A fork truck lifts a 900 kg robot by two steel tubes, one on each side of its column. Each tube hangs on a short strut, and this part joins the strut to the column. The column offers four M16 threads, 120 mm apart across and 64 mm up and down, each in a round pad 42 mm across. The strut is a steel tube 60 mm wide and 50 mm high, square to the column, with its centre 29 mm above the middle of the threads. The tine pushes up with 4.4 kN, 208 mm from the column's face, and a rough floor can double that. Outdoor transport is possible. With two per robot we need 3,000 a year.

The tine's force levers the lower edge of the plate away from the column: 4.4 kN × 208 mm = 920 N m. Turning about the top of the upper pads, each lower screw takes about 5.1 kN, which is little for M16.

The plate itself decides the thickness. Between the strut's lower edge and the lower screws it bends over 36 mm, which gives about 93 MPa at 12 mm, or 186 MPa when the load doubles. Plate of 10 mm would reach 268 MPa, above the yield of S235.

It is laser-cut, 164 by 114 mm, with 18 mm holes that forgive the strut's weld distortion. The upper edge stands 8 mm above the strut for the weld seam. The bolt heads stay about 16 mm clear of the strut's sides, so a socket fits.

The model, in build123d:

```python
"""Pocket plate."""

from build123d import *

CUT = Mode.SUBTRACT


def corners(u, v):
    return (u, v), (-u, v), (-u, -v), (u, -v)


def outline(*points):
    """A sketch through the corners (u, v) or (u, v, radius)."""
    with BuildSketch() as s:
        Polygon(*[p[:2] for p in points], align=None)
        for u, v, r in (p for p in points if len(p) == 3):
            fillet(s.vertices().sort_by_distance((u, v, 0))[0], r)
    return s.sketch


def window(u0, u1, v0, v1, r):
    return outline((u0, v0, r), (u1, v0, r), (u1, v1, r), (u0, v1, r))


FORK_BOLTS = corners(60, 32)
FORK_PLATE_T = 12

with BuildPart() as p:
    with BuildSketch():
        add(window(-82, 82, -52, 62, 6))
        with Locations(*FORK_BOLTS):
            Circle(9, mode=CUT)
    extrude(amount=FORK_PLATE_T)

result = p.part
```
